A lifting tool carries cut sheet metal on a comb of tines, and two of these parts hang the comb from the sliding beams above it. Taking the top of the comb's 40 mm wide bar as zero, the underside of the 40 mm wide beam is at 179 mm, straight above. The comb bears 250 kg besides its own 60 kg, nearly all of it well to one side of the bar, so the more heavily loaded part must take 2.0 kN of pull and 950 N m of bending; 40 are needed a year, for indoor work with constant lifting.

Bending rules here: 950 N m is the same from top to bottom, while 2.0 kN of pull adds only about 1 MPa. Both neighbours are 40 mm wide, so a 40 mm square section keeps all faces flush and leaves nothing to catch on the work.

I take solid bar. It runs at 950e3 / 10,670 = 89 MPa. A 40 mm tube with 4 mm walls would run at about 170 MPa, and its weld would put all of that bending on thin edges. The solid leg weighs 2.2 kg, little beside the load it carries.

S235 is strong enough and welds well to the tubes above and below. The piece is sawn to 179 mm. Both cuts must be square, because they set the comb parallel to the beams.

CAD program (CadQuery, mm):

```python
"""Fork leg rear. It lies along x, which points up in use, with its middle at the origin: the comb's bar is at x = -89.5, the beam at x = 89.5."""

import cadquery as cq

FORK_Z = 1115
FORK_BEAM_H = 80
FORK_TUBE_H = 40
FORK_LEG = (40, 40)
FORK_BEAM_Z = FORK_Z + 59  # height of the sliding beam's middle
TINE_TOP = 915

result = cq.Workplane("XY").box(FORK_BEAM_Z - FORK_BEAM_H / 2 - TINE_TOP - FORK_TUBE_H, *FORK_LEG)
```
